Near half of a welding head's insulating housing, over gears and live copper. Datum: tube axis, x to the nose, y up, z from the parting face. Points are x/y.
- Outline: x -112 to 52, y ±71, rear corners R24, front R71, chamber R42.5, 80 mm mouth, horn tips R55 about 0/±65.5.
- Earthed plate at z 9.5, its M3 screws entering 6.2 mm at -106.5/±38.5 and -28.5/±65.
- Contact horseshoe R45 to R58, top at z 5, with 10 mm arms at y ±21 to x -63; 7 mm sleeves continue rearward.
- Steady 4 mm journals at -47.65/±51.28 and -75.38/±37.42 (ends z 3.5) and -82/0 (end z 6.8, 10 mm head to z 4).
- Half a 16 mm cartridge, x -112 to -102, then a 14 mm bevel pinion.
- 4 mm dowels at -37.5/±66.5; 4 mm hinge pin at 0/-65.5, entering 7 mm.
- Sagging jaws must slide over mouth edges.
- 200 yearly.

The piece separates live copper from an earthed plate, so it is phenolic laminate, milled from sheet. The contact's bed is 5 mm deep, which leaves 4.5 mm of laminate behind it, and it clears the horseshoe by 0.1 mm.

All five journals must enter together when the cover goes down. Their bores are 4.03 mm, 0.5 mm deeper than the journal ends, with 0.3 mm chamfers at the mouths. The dowel holes are chamfered too.

Ten M2.5 screws round the edge pull the halves together. Their heads lie in 5 mm counterbores 3.5 mm deep, 1 mm under the face, so the plate sits flat. The plate's own M3 threads run right through the laminate, which lets the screws use their full 6.2 mm.

Along the mouth and round the horns' tips the outer edge slopes at 30° over 1.4 mm. A jaw that hangs low rides up on it instead of catching. Grooves for cartridge and sleeves are half rounds on the parting face.

The part in build123d (millimetres):

```python
"""Cover. The parting face lies at z = 3.5 here, so every z is 3.5 mm more than in the brief; x and y are the same."""

from functools import cache
from math import acos, atan2, cos, degrees, dist, radians, sin, tan
from build123d import *

CLEAR = {2: 2.4, 2.5: 2.9, 3: 3.4, 4: 4.5}
COUNTERBORE = {2: 4.2, 2.5: 5, 3: 6}
SUNK_HEAD = 2.24  # ISO 10642: head over thread diameter
EASY = 0.03
LEAD_IN = 0.3
HEAD_R, REAR_X, REAR_R = 71, -112, 24
NOSE_X, NOSE_HALF, NOSE_SLOPE_ANGLE, NOSE_BLENDS = 68, 18, 45, (12, 4)
BODY_HALF, PLATE_T = 13, 7
FACE_Z = BODY_HALF + PLATE_T
PLATE_SCREWS = [(x, s * y) for x, y in ((-106.5, 38.5), (-28.5, 65)) for s in (1, -1)]
DOWELS = [(-37.5, 66.5), (-37.5, -66.5)]
DOWEL_D = 4
HINGE = (0, -65.5)
HINGE_D = 4
HINGE_L = 14
HINGE_FLOOR_Z = FACE_Z - HINGE_L - 1
SLOPE_ANGLE = 30
HORN_SLOPE = 1.4
HORN_R = 55
MOUTH = 40  # half the opening: 76.2 tube passes
CHAMBER_R, PARTING_Z, FLOOR_Z, WALL_END_X = 42.5, 3.5, -10, 12
MODULE = 1
RING_TEETH, PINION_TEETH, IDLER_TEETH, CENTRE_TEETH = 120, 20, 42, 34
PINION_ANGLE = 47.1  # puts both branches in phase; the two pinions span more than the ring's gap
CENTRE = (-82, 0)
RING_BORE_R, RING_Z, RING_T = 45, -8, 8
BAY_X = -101.5
COVER_SCREWS = [(x, s * y) for x, y in ((44, 50.5), (17, 65), (-14, 66), (-68, 66.5), (-104.5, 51)) for s in (1, -1)]
COVER_SCREW_SINK = 3.5
GEAR_Z = -9.7
GEAR_LIP = 1
SMALL_BEARING = (4, 9, 4, 5.6)
GEAR_T = GEAR_LIP + 2 * SMALL_BEARING[2]
AXLE_FOOT = 1.8
AXLE_TOP_Z = 7
AXLE_SEATS_Z = (FLOOR_Z - AXLE_FOOT - 0.2, AXLE_TOP_Z + 0.5)
POST_HEAD = 10
POST_HEAD_Z = (GEAR_Z + GEAR_T + 0.1, 7.5)
POST_TOP_Z = 10.3
POST_ROOM = (13, 0.2)
CONTACT_R, CONTACT_T, LID_T = 58, 7, 1.5
CONTACT_Z = RING_Z + RING_T
COOLANT_Y = 21
PORT_X = -63
PORT_W = 10
SLEEVE_D = 7
CARTRIDGE_D = 16
SHELL_CORNER = 3.2


def polar(r, angle, centre=(0, 0)):
    return (centre[0] + r * cos(radians(angle)), centre[1] + r * sin(radians(angle)))


def heading(a, b):
    return degrees(atan2(b[1] - a[1], b[0] - a[0]))


def meet(a, ra, b, rb):
    """Where two circles cross, left of the line from a to b."""
    d = dist(a, b)
    return polar(ra, heading(a, b) + degrees(acos((ra * ra + d * d - rb * rb) / (2 * ra * d))), a)


def centres(*teeth):
    return MODULE * sum(teeth) / 2


PINION = polar(centres(RING_TEETH, PINION_TEETH), 180 - PINION_ANGLE)
IDLER = meet(CENTRE, centres(CENTRE_TEETH, IDLER_TEETH), PINION, centres(IDLER_TEETH, PINION_TEETH))
AXLES = [(PINION[0], PINION[1]), (PINION[0], -PINION[1]), (IDLER[0], IDLER[1]), (IDLER[0], -IDLER[1])]
HORN_EDGE = [(9, MOUTH), (HORN_R, MOUTH)]
ALONG_HANDLE = Plane(origin=(0, 0, PARTING_Z), x_dir=(0, 1, 0), z_dir=(1, 0, 0))  # the drive's axis


def cylinders(points, d, start, end, plane=Plane.XY, mode=Mode.SUBTRACT):
    """Holes, or with Mode.ADD bosses, from start to end along the plane's normal."""
    with Locations(*[plane.location * Location((*p, (start + end) / 2)) for p in points]):
        Cylinder(d / 2, abs(end - start), mode=mode)


def countersinks(points, size, face, way, plane=Plane.XY, sink=0):
    """90 degree seats for ISO 10642 heads, open toward way (1 or -1); the heads lie sink under the face."""
    r = SUNK_HEAD * size / 2 + sink
    with Locations(*[plane.location * Location((*p, face - way * r / 2)) for p in points]):
        Cone(*((0, r) if way > 0 else (r, 0)), r, mode=Mode.SUBTRACT)


def lead_ins(points, d, face, way):
    """Chamfers at the mouths of holes that open toward way."""
    countersinks(points, 0, face, way, sink=d / 2 + LEAD_IN)


def layer(sketch, start, end, mode=Mode.ADD, plane=Plane.XY):
    extrude(plane.offset(start).location * sketch, amount=end - start, dir=plane.z_dir, mode=mode)


def nearest(sketch, points):
    return [sketch.vertices().sort_by_distance((*p, 0))[0] for p in points]


def outline(points, radii=()):
    """A polygon whose corners have these radii, in turn."""
    with BuildSketch() as sketch:
        with BuildLine():
            Polyline(*points, close=True)
        make_face()
        for point, r in zip(points, radii):
            if r:
                fillet(nearest(sketch, [point]), r)
    return sketch.sketch


def panel(x0, x1, y0, y1, r=0):
    return outline([(x0, y0), (x1, y0), (x1, y1), (x0, y1)], [r] * 4)


def turned(points):
    """A half section of (radius, z) points, ready to revolve about Z."""
    return Plane.XZ.location * outline(points)


def slope(start, end, face, way, width):
    """A lead-in along a straight edge of a face that looks toward way (1 or -1); the metal lies left of the edge."""
    fall = tan(radians(SLOPE_ANGLE))
    across = Plane(origin=(*start, face), x_dir=(*polar(1, heading(start, end) + 90), 0), z_dir=(*polar(1, heading(start, end)), 0))
    layer(outline([(2 * width, way * width * fall), (-width, way * width * fall), (-width, -2 * way * width * fall)]), 0, dist(start, end), Mode.SUBTRACT, across)


def round_slope(centre, r, face, way, width):
    """The same along an arc: the metal lies outside it, or with a negative width inside. Returns what is cut away."""
    fall = way * abs(width) * tan(radians(SLOPE_ANGLE))
    with BuildPart() as part:
        revolve(turned([(r + 2 * width, face + fall), (r - width, face + fall), (r - width, face - 2 * fall)]))
    return Location(centre) * part.part


@cache
def head_outline():
    shoulder = polar(HEAD_R, NOSE_SLOPE_ANGLE)
    with BuildSketch() as sketch:
        with BuildLine():
            Polyline((REAR_X, 0), (REAR_X, HEAD_R), (0, HEAD_R))
            RadiusArc((0, HEAD_R), shoulder, HEAD_R)
            Polyline(shoulder, (NOSE_X, NOSE_HALF), (NOSE_X, 0))
            mirror(about=Plane.XZ)
        make_face()
        for (x, y), r in (((REAR_X, HEAD_R), REAR_R), (shoulder, NOSE_BLENDS[0]), ((NOSE_X, NOSE_HALF), NOSE_BLENDS[1])):
            fillet(nearest(sketch, [(x, y), (x, -y)]), r)
    return sketch.sketch


def body_outline():
    """The head's outline with its mouth; the horns end on arcs that let the jaw inserts swing past."""
    with BuildSketch() as horns:
        add(panel(0, HEAD_R, -MOUTH, MOUTH))
        add(panel(MOUTH, HEAD_R, -HEAD_R, HEAD_R))
        with Locations(HINGE, (HINGE[0], -HINGE[1])):
            Circle(HORN_R, mode=Mode.SUBTRACT)
    with BuildSketch() as sketch:
        add(head_outline())
        Circle(CHAMBER_R, mode=Mode.SUBTRACT)
        add(panel(0, HEAD_R, -MOUTH, MOUTH), mode=Mode.SUBTRACT)
        add(horns.sketch, mode=Mode.SUBTRACT)
    return sketch.sketch


def inner_wall(r):
    with BuildSketch() as sketch:
        Circle(r)
        add(panel(WALL_END_X, HEAD_R, -HEAD_R, HEAD_R), mode=Mode.SUBTRACT)
    return sketch.sketch


def drive_grooves(coolant_from):
    cylinders([(0, 0)], CARTRIDGE_D, REAR_X, BAY_X + 1, ALONG_HANDLE)
    cylinders([(COOLANT_Y, 0), (-COOLANT_Y, 0)], SLEEVE_D, REAR_X, coolant_from, ALONG_HANDLE)


def horn_slopes(side):
    """Lead-ins for the jaw on both horns: along the mouth, and round the tip."""
    slope(*HORN_EDGE, side * BODY_HALF, side, HORN_SLOPE)
    slope(*((x, -y) for x, y in HORN_EDGE[::-1]), side * BODY_HALF, side, HORN_SLOPE)
    for y in (HINGE[1], -HINGE[1]):
        with BuildPart() as tip:
            add(round_slope((HINGE[0], y), HORN_R, side * BODY_HALF, side, -HORN_SLOPE))
            layer(panel(MOUTH, HEAD_R, -HEAD_R, HEAD_R), -FACE_Z, FACE_Z, Mode.INTERSECT)
        add(tip.part, mode=Mode.SUBTRACT)


(wide, play), seat = POST_ROOM, SMALL_BEARING[0]
with BuildSketch() as bed:
    Circle(CONTACT_R + 0.1)
    for side in (1, -1):
        add(panel(PORT_X - 3, -CHAMBER_R, side * COOLANT_Y - PORT_W, side * COOLANT_Y + PORT_W, SHELL_CORNER))
    add(inner_wall(RING_BORE_R - 0.1), mode=Mode.SUBTRACT)
with BuildPart() as part:
    layer(body_outline(), PARTING_Z, BODY_HALF)
    layer(bed.sketch, PARTING_Z, CONTACT_Z + CONTACT_T + LID_T, Mode.SUBTRACT)
    layer(panel(BAY_X, CENTRE[0] - POST_HEAD / 2, -10, 10, SHELL_CORNER), PARTING_Z, PARTING_Z + CARTRIDGE_D / 2, Mode.SUBTRACT)
    layer(panel(BAY_X + 5, CENTRE[0] + wide / 2, -wide / 2, wide / 2, SHELL_CORNER), PARTING_Z, POST_HEAD_Z[1] + play, Mode.SUBTRACT)
    drive_grooves(PORT_X)
    horn_slopes(1)
    cylinders(AXLES, seat + EASY, PARTING_Z, AXLE_SEATS_Z[1])
    cylinders([CENTRE], seat + EASY, PARTING_Z, POST_TOP_Z + 0.5)
    cylinders(DOWELS, DOWEL_D + EASY, PARTING_Z, BODY_HALF)
    cylinders([HINGE], HINGE_D + EASY, HINGE_FLOOR_Z, BODY_HALF)
    lead_ins(AXLES, seat, PARTING_Z, -1)
    lead_ins([CENTRE], seat, POST_HEAD_Z[1] + play, -1)
    lead_ins(DOWELS, DOWEL_D, PARTING_Z, -1)
    lead_ins([HINGE], HINGE_D, BODY_HALF, 1)
    cylinders(COVER_SCREWS, CLEAR[2.5], PARTING_Z, BODY_HALF)
    cylinders(COVER_SCREWS, COUNTERBORE[2.5], BODY_HALF - COVER_SCREW_SINK, BODY_HALF)
    cylinders(PLATE_SCREWS, 3, PARTING_Z, BODY_HALF)

result = part.part
```
